- Carries the windings and bearings of an open outrunner motor that drives a drone's propeller directly.
- Datum: mounting face, on the shaft axis; z up.
- Mount: four M4 screws from below at x ±25, y ±37.
- Stator: 96 mm bore, 15 mm high, underside at z 31. Its coils hang to z 27.5, from radius 51.5 outward.
- Bearings: two of 15 x 28 x 7, undersides at z 8 and z 35, with spacers between.
- The shaft's flange turns above z 51, and the ends of its four screws, within 15.5 mm of the axis, above z 47.7. The rotor's rim turns at z 16, with a 146.6 mm bore.
- Three 4.4 mm leads rise through the mount at x 32 and run outward to the coils. Their grommet there, 20.4 mm across, stands 2 mm above the mount.
- Loads: 265 N of lift along the shaft, 16 N m on the stator, 2,600 rpm.
- Cooling air must get in, and spray must get out.
- 800 a year.

Bearing alignment decides the process: both seats lie in one bore, turned in 6061-T6 at one setting. A lip of 25 mm bore above the upper bearing takes the lift. A circlip groove under the lower one holds the stack in.

Round the 34 mm bearing post runs a deep trough, which takes out weight and leaves a thin outer wall. That wall carries the stator on a spigot, down to a ledge of 99 mm diameter that stays 2 mm inside the coils.

Four arches, 30 mm wide and 20 mm high, are milled through floor and wall. They let air in and water out, and the leads run through one of them. The M4 threads stand in 11 mm bosses between the arches, 44.7 mm from the axis, so 16 N m puts only about 90 N on each screw.

CAD program (FreeCAD, mm):

```python
"""Motor base. The mounting face lies at z = 60 here, so every height is 60 more than in the brief."""

import math

import FreeCAD as App
import Part
from FreeCAD import Vector

PITCH = {3: 0.5, 4: 0.7, 5: 0.8, 6: 1.0}
UP = Vector(0, 0, 1)
MOUNT_TOP = 60
MOTOR_SCREWS = [(x, y) for x in (-25, 25) for y in (-37, 37)]
BASE_D, BASE_FLOOR, BASE_TROUGH, POST_D, POST_TOP = 99, 64, 93, 34, 104
ARCH_W, ARCH_R, ARCH_TOP, BASE_BOSS_D, BASE_BOSS_TOP, BASE_WAIST = 30, 36, 80, 11, 76, (96, 88)  # waist: diameter and top
STATOR_BORE = 96
STATOR_Z = 91
BEARING_D = 28
BEARING_W = 7
BEARING_Z = (68, 95)
POST_LIP_D = 25
CLIP_GROOVE_D, CLIP_GROOVE_W = 29.4, 1.3  # DIN 472, for a bore of 28


def turned(points):
    """Revolves an outline of (radius, place along the axis) about Z."""
    outline = [Vector(r, 0, h) for r, h in points]
    return Part.Face(Part.makePolygon(outline + outline[:1])).revolve(Vector(0, 0, 0), UP, 360)


def tapped(d, start, depth, pitch=None):
    """A blind thread, with the core hole three pitches deeper."""
    pitch = pitch or PITCH[d]
    core = d - pitch
    end = depth + 3 * pitch
    hole = turned([(0, 0), (d / 2, 0), (d / 2, depth), (core / 2, depth), (core / 2, end), (0, end + 0.3 * core)])
    return hole.translated(start)


def ring(outside, inside, height):
    return Part.makeCylinder(outside / 2, height).cut(Part.makeCylinder(inside / 2, height))


def polar(r, angle):
    return Vector(r * math.cos(angle), r * math.sin(angle), 0)


BEARING_TOP = BEARING_Z[1] + BEARING_W


def base_trough(height):
    """The bottom of the ring-shaped pocket between post and stator seat, with a boss for each mounting screw."""
    outer, boss, fillet = BASE_TROUGH / 2 - 0.2, BASE_BOSS_D / 2, 5
    reach = math.hypot(*MOTOR_SCREWS[0])
    # angle at the middle of the part between a boss and the centres of its fillets
    spread = math.acos(((outer - fillet) ** 2 + reach ** 2 - (boss + fillet) ** 2) / (2 * (outer - fillet) * reach))
    angles = sorted(math.atan2(y, x) for x, y in MOTOR_SCREWS)
    edges = []
    for angle, following in zip(angles, angles[1:] + [angles[0] + 2 * math.pi]):
        middle = polar(reach, angle)
        on_rim, on_boss, on_fillet = [], [], []
        for a in (angle - spread, angle + spread):
            centre = polar(outer - fillet, a)
            to_rim = polar(1, a)
            to_boss = (middle - centre).normalize()
            on_rim.append(polar(outer, a))
            on_boss.append(centre + to_boss * fillet)
            on_fillet.append(centre + (to_rim + to_boss).normalize() * fillet)
        next_rim = polar(outer, following - spread)
        edges += [
            Part.Arc(on_rim[0], on_fillet[0], on_boss[0]).toShape(),
            Part.Arc(on_boss[0], polar(reach - boss, angle), on_boss[1]).toShape(),
            Part.Arc(on_boss[1], on_fillet[1], on_rim[1]).toShape(),
            Part.Arc(on_rim[1], polar(outer, (angle + following) / 2), next_rim).toShape(),
        ]
    trough = Part.Face(Part.Wire(edges)).extrude(UP * height)
    return trough.cut(Part.makeCylinder(POST_D / 2, height))


def base_arches(height):
    """Air and the phase leads pass through four arches, and spray drains out of them."""
    w, end = ARCH_W / 2, ARCH_R + 20
    a, b, c, d = Vector(ARCH_R, -w, 0), Vector(end, -w, 0), Vector(end, w, 0), Vector(ARCH_R, w, 0)
    outline = Part.Wire([
        Part.makeLine(a, b),
        Part.makeLine(b, c),
        Part.makeLine(c, d),
        Part.Arc(d, Vector(ARCH_R - w, 0, 0), a).toShape(),
    ])
    arch = Part.Face(outline).extrude(UP * height)
    return [arch.rotated(Vector(0, 0, 0), UP, angle) for angle in (0, 90, 180, 270)]


seat, clip = BEARING_D / 2 - 0.005, BEARING_Z[0] - CLIP_GROOVE_W
base = turned([
    (seat + 0.5, MOUNT_TOP), (BASE_D / 2, MOUNT_TOP), (BASE_D / 2, STATOR_Z), (STATOR_BORE / 2 - 0.03, STATOR_Z), (STATOR_BORE / 2 - 0.03, POST_TOP - 0.5),
    (STATOR_BORE / 2 - 0.53, POST_TOP), (POST_LIP_D / 2, POST_TOP), (POST_LIP_D / 2, BEARING_TOP), (seat, BEARING_TOP), (seat, BEARING_Z[0]), (CLIP_GROOVE_D / 2, BEARING_Z[0]),
    (CLIP_GROOVE_D / 2, clip), (seat, clip), (seat, MOUNT_TOP + 0.5)])
base = base.cut(ring(BASE_D + 2, BASE_WAIST[0], BASE_WAIST[1] - ARCH_TOP).translated(UP * ARCH_TOP))
base = base.cut(ring(BASE_TROUGH, POST_D, POST_TOP).translated(UP * BASE_BOSS_TOP))
base = base.cut(base_trough(BASE_BOSS_TOP - BASE_FLOOR).translated(UP * BASE_FLOOR))
for arch in base_arches(ARCH_TOP - MOUNT_TOP):
    base = base.cut(arch.translated(UP * MOUNT_TOP))
for x, y in MOTOR_SCREWS:
    base = base.cut(tapped(4, Vector(x, y, MOUNT_TOP), 11))

result = base.removeSplitter()
Part.show(result)
```
